- Tilting end of a welding robot's wrist. Datum: where the tilt axis (y, left) meets the tool axis (z, up).
- It hangs between two fork faces at y ±54. The left prong has a zero mark, a notch 4 wide, 60° up from the front; the head needs one to match, for a gauge plate.
- Left: a gearbox output 50 across, face at y 43, with six M4 threads on 27, tilts it. The gearbox's case, 70 across, stays with the fork and reaches in to y 45.
- Right: a bearing, 85 outside and 7 wide, ends at y −52. Through it enters a greased bevel pinion that turns a ring gear below; 44 and 50 teeth, module 1.5.
- Below: a crossed roller bearing, 90 outside and 13 wide, ends at z −64. Its cover has four screws on 108, at 30, 150, 210 and 330°.
- A spindle 47.5 across rises to z −21 and needs a seal.
- A 17 mm torch cable drops into the spindle from behind and above, swinging as the head tilts.
- 43 N m peak, 6 kg tool, spatter. 400 yearly.

Every gram here loads all the axes behind, so the head is A356 in T6. It is sand cast round one core with both axes in the parting plane, then milled from three sides and drilled for the grease ports from two more, front and back.

The cable decides the form. Above the spindle the head is only two cheeks with a gap of 57.5 mm between them, open in front and behind, so the cable can swing through the tilt. The cheeks end at y ±52, 2 mm from the fork.

The gearbox screws must go in from inside. A 37 mm bore in the right cheek lines up with them. Their heads reach 34 mm across, so screws and key pass, and a rubber cap then closes the gear chamber. The floor that they clamp is 8 mm thick.

The lower bearing stands 0.1 mm out of its seat, so that the cover clamps the ring and not the casting. A groove, 50.6 mm across and 2 wide, takes the spindle's seal. Two M6 ports let grease in and air out.

The model, in FreeCAD:

```python
"""Head."""

import math
import FreeCAD as App
import Part
from FreeCAD import Vector

UP, DOWN = Vector(0, 0, 1), Vector(0, 0, -1)
FRONT, BACK = Vector(1, 0, 0), Vector(-1, 0, 0)
LEFT, RIGHT = Vector(0, 1, 0), Vector(0, -1, 0)  # the robot's own sides
ORIGIN = Vector(0, 0, 0)
PITCH = {4: 0.7, 6: 1}
LEAD_IN = 0.5
NOTCH_WIDTH = 4
NOTCH_DEPTH = 2.2
DRILL_POINT = 140


def polar(radius, angle):
    return radius * math.cos(math.radians(angle)), radius * math.sin(math.radians(angle))


def ring(at, out, pcd, angles):
    """Points on a bolt circle, one at each of the angles."""
    across = out.cross(FRONT)
    points = []
    for angle in angles:
        x, y = polar(pcd / 2, angle)
        points.append(at + FRONT * x + across * y)
    return points


WRIST_OUTPUT = 50
WRIST_OUTPUT_Y = 43
WRIST_OUT_PCD = 27
J5_MARK = App.Rotation(LEFT, -60).multVec(FRONT)
HEAD_R, HEAD_BOTTOM, HEAD_HALF, HEAD_CHEEK_R, HEAD_GAP = 51, -64, 52, 48, (-24.5, 33)
HOLLOW = 44
J6_BEARING = (60, 90, 13)
J5_BEARING = (70, 85, 7)
HEAD_CAP = 37
EAR_PCD = 108
EAR_R = 7
EAR_ANGLES = (30, 150, 210, 330)
BEARING_PROUD = 0.1  # the outer ring stands out of the head, so that the cover clamps it; flange sealant fills the gap
HEAD_FOOT = HEAD_BOTTOM + BEARING_PROUD
# seats: at, out, steps (diameter, depth), fits
HEAD_SEAT = (UP * HEAD_FOOT, DOWN, [(J6_BEARING[1], J6_BEARING[2] - BEARING_PROUD), (80, 35.5), (72, 38.5), (HOLLOW + 4, 46)], (J6_BEARING[1],))
J5_BEARING_SEAT = J5_BEARING[1] - 0.03  # N7
HEAD_GEAR_SEAT = (RIGHT * HEAD_HALF, RIGHT, [(J5_BEARING_SEAT, J5_BEARING[2]), (81, J5_BEARING[2] + 1), (72, 23), (HEAD_CAP, 29)], (J5_BEARING_SEAT, HEAD_CAP))
HEAD_DRIVE_SEAT = (LEFT * HEAD_HALF, LEFT, [(72, 7.5), (WRIST_OUTPUT, HEAD_HALF - WRIST_OUTPUT_Y)], (WRIST_OUTPUT,))
HEAD_SPOT = (LEFT * HEAD_GAP[1], RIGHT, [(36, 2)], ())
# holes: spots, out, diameter, depth, thread
HEAD_GREASE = [([way * (HEAD_R + 2.5) + DOWN * 39], way, 6, 18, 16) for way in (FRONT, BACK)]
HEAD_NOTCH_LENGTH = 8
SPINDLE_GROOVE = (50.6, 2)
SPINDLE_GROOVE_Z = -23.2
HEAD_BOLTS = (ring(LEFT * WRIST_OUTPUT_Y, LEFT, WRIST_OUT_PCD, range(0, 360, 60)), LEFT, 4.5, 11, 0)
HEAD_TAPS = (ring(UP * HEAD_FOOT, DOWN, EAR_PCD, EAR_ANGLES), DOWN, 4, 12, 9.5)


def closed_face(corners):
    """A face in XY; each corner is one point, or the three points of an arc."""
    edges = []
    for corner, following in zip(corners, corners[1:] + corners[:1]):
        if len(corner) == 3:
            edges.append(Part.Arc(*corner).toShape())
        edges.append(Part.LineSegment(corner[-1], following[0]).toShape())
    return Part.Face(Part.Wire(edges))


def outline(points):
    """A polygon; a third number rounds that corner."""
    places = [Vector(p[0], p[1], 0) for p in points]
    corners = []
    for i, p in enumerate(points):
        at = places[i]
        if len(p) == 2:
            corners.append([at])
            continue
        radius = p[2]
        u = (places[i - 1] - at).normalize()
        v = (places[(i + 1) % len(places)] - at).normalize()
        half = u.getAngle(v) / 2
        reach = radius / math.tan(half)
        middle = (u + v).normalize() * (radius / math.sin(half) - radius)
        corners.append([at + u * reach, at + middle, at + v * reach])
    return closed_face(corners)


def wrap(circles):
    """The outline of a band laid anticlockwise round circles (x, y, radius); a negative radius is a hollow."""
    normals = []
    for (ax, ay, ra), (bx, by, rb) in zip(circles, circles[1:] + circles[:1]):
        length = math.hypot(bx - ax, by - ay)
        normals.append(math.degrees(math.atan2(by - ay, bx - ax) - math.acos((ra - rb) / length)))
    corners = []
    for i, (x, y, r) in enumerate(circles):
        start = normals[i - 1]
        turn = (normals[i] - start) % 360
        if r < 0:
            turn -= 360
        corners.append([Vector(x, y, 0) + Vector(*polar(r, start + turn * k), 0) for k in (0, 0.5, 1)])
    return closed_face(corners)


def upright(face):
    """Stands a face from XY up in XZ."""
    return face.rotated(ORIGIN, FRONT, 90)


def turned(profile, at=ORIGIN, out=UP):
    """Revolves (radius, height) points about the line through at along out."""
    solid = outline(profile).revolve(ORIGIN, LEFT, 360)
    solid.Placement = App.Placement(at, App.Rotation(LEFT, out))
    return solid


def drill(spots, out, d, depth, thread):
    r = (d - PITCH[d] if thread else d) / 2
    wall = [(d / 2, 1), (d / 2, -thread), (r, -thread)] if thread else [(r, 1)]
    tip = -depth - r / math.tan(math.radians(DRILL_POINT / 2))
    return [turned([(0, 1), *wall, (r, -depth), (0, tip)], spot, out) for spot in spots]


def bore(at, out, steps, fits):
    profile, top = [(0, 0)], 0
    for d, depth in steps:
        profile += [(d / 2 + LEAD_IN, -top), (d / 2, -top - LEAD_IN)] if d in fits else [(d / 2, -top)]
        profile.append((d / 2, -depth))
        top = depth
    return turned(profile + [(0, -top)], at, out)


def zero_notch():
    r = NOTCH_WIDTH / 2
    inner = J5_MARK * (HEAD_CHEEK_R - NOTCH_DEPTH + r)
    outer = J5_MARK * (HEAD_CHEEK_R + 2 * NOTCH_WIDTH + NOTCH_DEPTH - r)
    slot = upright(wrap([(inner.x, inner.z, r), (outer.x, outer.z, r)]))
    return slot.translated(LEFT * HEAD_HALF).extrude(RIGHT * HEAD_NOTCH_LENGTH)


def eared_ring(z):
    """The outline of the head's foot and of the bearing cover."""
    circles = []
    for angle in EAR_ANGLES:
        circles += [(*polar(HEAD_R + 10.2, angle - 17), -10), (*polar(EAR_PCD / 2, angle), EAR_R), (*polar(HEAD_R + 10.2, angle + 17), -10), (0, 0, HEAD_R)]
    return wrap(circles).translated(UP * z)


def head_skin():
    cheeks = upright(wrap([(0, 0, HEAD_CHEEK_R), (-18, -44, 8), (18, -44, 8)]))
    cheeks = cheeks.translated(RIGHT * HEAD_HALF).extrude(LEFT * 2 * HEAD_HALF)
    right, left = HEAD_GAP
    gap = outline([(0, right), (60, right - 2), (60, left + 2), (0, left), (-60, left + 2), (-60, right - 2)])
    cheeks = cheeks.cut(gap.translated(DOWN * 70).extrude(UP * 140))
    bowl = turned([(0, HEAD_BOTTOM + 2), (HEAD_R - 0.5, HEAD_BOTTOM + 2), (HEAD_R - 0.5, -34, 10), (38, -21.5, 6), (0, -20)])
    bosses = [turned([(0, -10), (7.5, -10), (6.5, 0, 1.5), (0, 0)], holes[0][0], holes[1]) for holes in HEAD_GREASE]
    foot = eared_ring(HEAD_FOOT).extrude(UP * 24)
    roof = upright(outline([(-70, -70), (70, -70), (70, -48), (0, -45), (-70, -48)]))
    foot = foot.common(roof.translated(RIGHT * 70).extrude(LEFT * 140))
    skin = cheeks
    for shape in [bowl, *bosses, foot]:
        skin = skin.fuse(shape).removeSplitter()
    return skin


cuts = [bore(*seat) for seat in (HEAD_SEAT, HEAD_GEAR_SEAT, HEAD_DRIVE_SEAT, HEAD_SPOT)]
cuts.append(Part.makeCylinder(SPINDLE_GROOVE[0] / 2, SPINDLE_GROOVE[1], UP * (SPINDLE_GROOVE_Z - SPINDLE_GROOVE[1] / 2)))
for holes in (HEAD_BOLTS, HEAD_TAPS, *HEAD_GREASE):
    cuts += drill(*holes)
cuts.append(zero_notch())

head = head_skin()
for tool in cuts:
    head = head.cut(tool)

result = head.removeSplitter()
Part.show(result)
```
